When the pressure is off, the pointer of a dial gauge comes to rest against a small stop in the dial. Heights are from the dial's front face.

- Dial: aluminium, 0.8 mm thick, with a 1.7 mm hole at 47 mm radius; about 6 mm free behind it
- Pointer: between 4.3 and 4.8 mm height. At this radius its edge is 0.56 mm from its centre line
- At rest, that centre line must pass 1.36 mm from the hole's centre
- Window glass: at 7.4 mm; must not be touched
- Load: the hairspring's 0.11 N mm on the pointer, and light knocks as the pressure falls
- It must not work loose or lean, as that would shift the zero
- Inside a closed case, −40 to +60 °C
- 20,000 a year

The stop's diameter follows from where the pointer must rest: 1.36 − 0.56 = 0.80 mm radius, so the pin is 1.6 mm thick. It rises 6.5 mm above the dial. That is 1.7 mm past the pointer's front, so the pointer cannot ride over it, and 0.9 mm short of the glass.

Force hardly matters, as 0.11 N mm at 47 mm is 0.002 N. Standing upright does. A collar 3 mm wide and 0.8 mm thick therefore sits on the dial's face, and the tail is riveted to 2.4 mm behind it. The dial is gripped between the two, with no thread that could loosen.

I use brass wire, which rivets softly enough to spare the thin aluminium. The collar is upset by cold heading, so almost nothing is wasted at 20,000 a year.

The model, in build123d:

```python
"""Zero pin."""

from build123d import *

DIAL_T = 0.8
STOP_D = 1.6
ZERO_PIN = [(2.4, 0.5), (STOP_D, DIAL_T), (3, 0.8), (STOP_D, 5.7)]  # riveted tail, shank, collar, pin


def height(steps):
    return sum(length for _, length in steps)


steps = ZERO_PIN
z = -height(ZERO_PIN[:2])
lead = 0
taper = 0

outline = [(0, z)]
for d, length in steps:
    outline += [(d / 2, z), (d / 2, z + length)]
    z += length
outline[-1] = ((d - taper * length) / 2, z)
with BuildPart() as piece:
    with BuildSketch(Plane.XZ):
        Polygon(*dict.fromkeys(outline), (0, z), align=None)
    revolve(axis=Axis.Z)
    if lead:
        rims = piece.edges().filter_by(GeomType.CIRCLE).sort_by(Axis.Z)
        chamfer([rims[0], rims[-1]], lead)

result = piece.part
```
